A decorative moulded belt closes the gap between a robot's lower and upper covers. At the back it is held at two points, and this bracket serves one of them.

Take the axis of an M5 screw as datum, where it enters the flat top of the lower cover. That screw already holds the cover down and can clamp the bracket as well.

Needed:
- a fixing for an M4 screw that comes radially from outside, 32 mm above the cover's top. The belt's inner face is there about 31.5 mm outward of the datum and curves with a radius of some 210 mm;
- 3 mm of setting inward and outward, since moulded covers vary;
- no access to the inside once the upper cover is on. It follows the belt, and until then the M5 screw can be reached from above;
- strength for 20 N on the belt, inward or outward.

80 a year, indoors.

Two screws at right angles ask for a simple angle. I cut it from 2 mm 5052 sheet, 16 mm wide, bend it once and tumble it.

The foot has a slot of 5.5 × 11.5 mm, which gives the 3 mm each way for setting the bracket to the belt. That is done with the belt screwed on: the M5 screw is then tightened from above, before the upper cover closes the way. The upright leg has a 5.4 mm hole for an M4 clinch nut at 32 mm height, because nobody can reach behind it later. The leg's face is drawn 0.3 mm short of the belt's inner face, so that its flat width does not bind in the curve.

A push of 20 N at 32 mm height makes 640 Nmm. Beside the slot the section is 10.5 × 2 mm, and 640 / 7 = 91 MPa, about half of the sheet's yield. The leg ends 8 mm above the screw.

The part in OpenSCAD (millimetres):

```openscad
// Belt bracket.

$fn = 96;

SKIRT_TOP = 412;
CLEAR_5 = 5.5;  // clearance hole
CLINCH_D_4 = 5.4;
BRACKET_T = 2;
ADJUST = 3;  // each way, in the slots by which the belt's brackets are set to it
BELT_SCREW_Z = 444;
BELT_BRACKET_W = 16;
BELT_X = 31.1;
BELT_START = -12;
BELT_TOP = BELT_SCREW_Z + 8 - SKIRT_TOP;
eps = 0.01;

// The area inside the bend, with its corner rounded to r about the bend's centre.
module bend_area(r, over = 0) {
    centre = [BELT_X - 2 * BRACKET_T, 2 * BRACKET_T];
    hull() {
        translate(centre) circle(r);
        polygon([
            [BELT_START - over, centre.y - r],
            [centre.x + r, BELT_TOP + over],
            [BELT_START - over, BELT_TOP + over]
        ]);
    }
}

// A strip that is width wide along Y, bent at an inner radius of one thickness.
module folded(width, thickness) {
    rotate([90, 0, 0])
        linear_extrude(width, center = true)
            difference() {
                bend_area(2 * thickness);
                bend_area(thickness, eps);
            }
}

// A slot that lets a screw of clearance d move ADJUST each way.
module slot(d, depth) {
    translate([0, 0, -eps])
        linear_extrude(depth + 2 * eps)
            hull()
                for (x = [-ADJUST, ADJUST])
                    translate([x, 0]) circle(d = d);
}

difference() {
    folded(BELT_BRACKET_W, BRACKET_T);

    slot(CLEAR_5, BRACKET_T);

    translate([BELT_X - BRACKET_T - eps, 0, BELT_SCREW_Z - SKIRT_TOP])
        rotate([0, 90, 0])
            cylinder(d = CLINCH_D_4, h = BRACKET_T + 2 * eps);
}
```
